A folding drone arm is locked by a strap that a link pulls tight. This hand lever tightens and releases the link. Datum: the pin that joins lever and link; shut, the link runs straight back from it.

- Pin: 5 mm, in the link's eye, which is 6 mm thick and 12 mm in diameter.
- Link: up to 9.3 mm across, anchored 61 mm behind the datum between two lugs. Their tops stand 6.3 mm above its line, and the shut lever may rest on them.
- Strap: two hollow steel seats of 8.5 mm radius, one on each side of the link, 5.4 to 11.2 mm from its middle, facing the datum from the link's side. Their upper edges stand 4.5 mm above the link's line.
- Pull when shut: 1,200 N. It must not open by vibration.
- A spring clip on a 2 mm stud, 51 mm behind the datum, grips the link.
- Worked with a gloved hand, 100 N at most.
- An open lever must catch the eye.
- 20,000 a year, outdoors.

An eccentric cam gives much pull for little effort and locks itself. Its radius is 7 mm and its centre lies 1.2 mm from the pin. Shut, it stands 12° past centre, so the 1,200 N presses the lever onto the lugs and can't open it.

The tail ends about 84 mm from the pin. With greased faces the cam needs at most some 1,200 N × 2.6 mm = 3.1 N m, or about 40 N at the tail.

The lever is 23.8 mm wide and straddles the link with a channel 10 mm wide at the link's line, so a cam face lies on each side, opposite its seat, and the pull stays central. Folded down, the lever covers the link. The clip's stud sits in the channel's roof.

Cam, channel and curved grip come out of one die in A380; only the pin and stud holes are drilled. The hollow above the cam's front, into which the seats' upper edges reach, is undercut by 2.4 mm, so the die needs a slide from each side to form it. As drawn, the hollow runs straight across and would drag on the slides: its faces need some 1.5° of draft, opening outward. The lever is painted blue to stand out, with the cam masked, since paint there would wear off and slacken the latch.

The part in build123d (millimetres):

```python
"""Lever, shut. The brief's datum, the pin's axis, lies along x at y = 33, z = 33; the link runs from it toward -y, and +z is up, away from the lugs."""

import math
from collections import namedtuple
from functools import cache
from build123d import *

CAST_DRAFT = 1.5  # die castings
PITCH = {2: 0.4, 3: 0.5, 4: 0.7, 5: 0.8, 6: 1.0, 8: 1.25}
X, Y, Z = Vector(1, 0, 0), Vector(0, 1, 0), Vector(0, 0, 1)
LATCH_W = 23
LATCH_SLOT = 9.8
LATCH_PIN_D = 5
LINK_PIN = (-28, 33)
LEVER_PIN = (33, 33)
LINK_LUG_R = 6.3
CAM_R, CAM_THROW, CAM_PAST = 7, 1.2, 12  # shut, the cam stands 12 degrees past centre
SAFETY_Y = -18.3
SAFETY_STUD = 2
CUT = Mode.SUBTRACT
ASIDE = Mode.PRIVATE
Bore = namedtuple("Bore", "at along d depth kind", defaults=["through"])  # through, blind, ream, tap or tap through


def tan(degrees):
    return math.tan(math.radians(degrees))


def polar(radius, degrees, centre=(0, 0)):
    return centre[0] + radius * math.cos(math.radians(degrees)), centre[1] + radius * math.sin(math.radians(degrees))


def level(z):
    return Plane.XY.offset(z)


def across(x):
    """The plane at x, drawn in (y, z)."""
    return Plane.YZ.offset(x)


def upright(y):
    """The plane at y, drawn in (x, z); it faces -y."""
    return Plane.XZ.offset(-y)


def figure(plane, corners, r=0):
    """A polygon; a corner's third number is its own radius."""
    with BuildSketch(plane) as sketch:
        Polygon(*[c[:2] for c in corners], align=None)
        for c in corners:
            if radius := c[2] if len(c) > 2 else r:
                fillet(sketch.vertices().sort_by_distance((*c[:2], 0))[0], radius)
    return sketch.sketch


def panel(plane, w, h, r=0, *spots):
    with BuildSketch(plane) as sketch, Locations(*spots or [(0, 0)]):
        RectangleRounded(w, h, r) if r else Rectangle(w, h)
    return sketch.sketch


def turned(corners, axis=Axis.Z, mode=Mode.ADD, r=0):
    """A body of revolution about Z or X, from corners (radius, station)."""
    plane = Plane.XZ if axis == Axis.Z else Plane(origin=(0, 0, 0), x_dir=Y, z_dir=-Z)
    return revolve(figure(plane, corners, r), axis, mode=mode)


def trimmed(profile, plan, height, draft, mode=Mode.ADD):
    """A side profile whose flanks are those of a drafted plan."""
    shape = extrude(profile, 300, both=True, mode=ASIDE) & extrude(plan, height, taper=draft, mode=ASIDE)
    return shape if mode == ASIDE else add(shape, mode=mode)


def drill(bores):
    """Cuts drilled holes; a tapped one is drawn at its major diameter, with the tap drill's run-out below it."""
    tools = []
    for at, along, d, depth, kind in bores:
        steps = [(0, -0.5), (d / 2, -0.5), (d / 2, depth)]
        if kind == "tap":
            d, depth = d - PITCH[d], depth + 2 * PITCH[d]
            steps += [(d / 2, steps[-1][1]), (d / 2, depth)]
        steps.append((0, depth + 0.3 * d * (kind in ("tap", "blind"))))
        tools.append(turned(steps, mode=ASIDE).moved(Plane(origin=at, z_dir=along).location))
    add(tools, mode=CUT)


CAM_CENTRE = polar(CAM_THROW, 180 + CAM_PAST, LEVER_PIN)
CAM_FACE = CAM_CENTRE[0] - CAM_R
LEVER_REST, LEVER_TAIL, LEVER_RELIEF = LINK_PIN[1] + LINK_LUG_R, 19, 38  # shut, it rests on the two lugs that hold the link
LEVER_ROOF = LEVER_REST + 0.2
LEVER_UNDERSIDE = [(-43.5, 20), (-34.6, LEVER_REST, 3), (-24, LEVER_REST, 3), (-14, 34.6, 6), (13, 34.6, 1), (15, LEVER_RELIEF, 1), (CAM_CENTRE[0], LEVER_RELIEF), CAM_CENTRE]
LEVER_BACK = [(CAM_CENTRE[0] + CAM_R, CAM_CENTRE[1]), (CAM_CENTRE[0] + CAM_R - 0.7, 44, 8), (-45.5, 43, 9), (-51.5, 21, 2)]
LEVER_BORES = [Bore((LATCH_W / 2 + 0.5, *LEVER_PIN), -X, LATCH_PIN_D, LATCH_W + 2), Bore((0, SAFETY_Y, LEVER_ROOF), Z, SAFETY_STUD, 5)]


def lever_channel():
    """Takes the link."""
    return extrude(panel(level(15), LATCH_SLOT + 1.2, 90, 0, (0, 2)), LEVER_ROOF - 15, taper=CAST_DRAFT, mode=ASIDE)


@cache
def lever_casting():
    cz, half, channel = CAM_CENTRE[1], LATCH_W / 2 + 0.4, lever_channel()
    waist = half - (cz - LEVER_TAIL) * tan(CAST_DRAFT)
    with BuildPart() as part:
        with BuildSketch(across(0), mode=ASIDE) as profile:
            add(figure(Plane.XY, LEVER_UNDERSIDE + LEVER_BACK))
            with Locations(CAM_CENTRE):
                Circle(CAM_R)
        trimmed(profile.sketch, panel(level(LEVER_TAIL), 2 * half, 120), 28, CAST_DRAFT)
        for s in (-1, 1):  # draft on the cam's lower half
            extrude(figure(upright(CAM_FACE - 1), [(s * (waist - 0.05), cz), (s * (waist - 0.35), cz - 10), (s * 14, cz - 10), (s * 14, cz)]), -24, mode=CUT)
        add(channel, mode=CUT)
        extrude(panel(level(45), 6.4, 22, 3, (0, -1)), -6, taper=3, mode=CUT)
    return part.part


with BuildPart() as part:
    add(lever_casting())
    drill(LEVER_BORES)

result = part.part
```
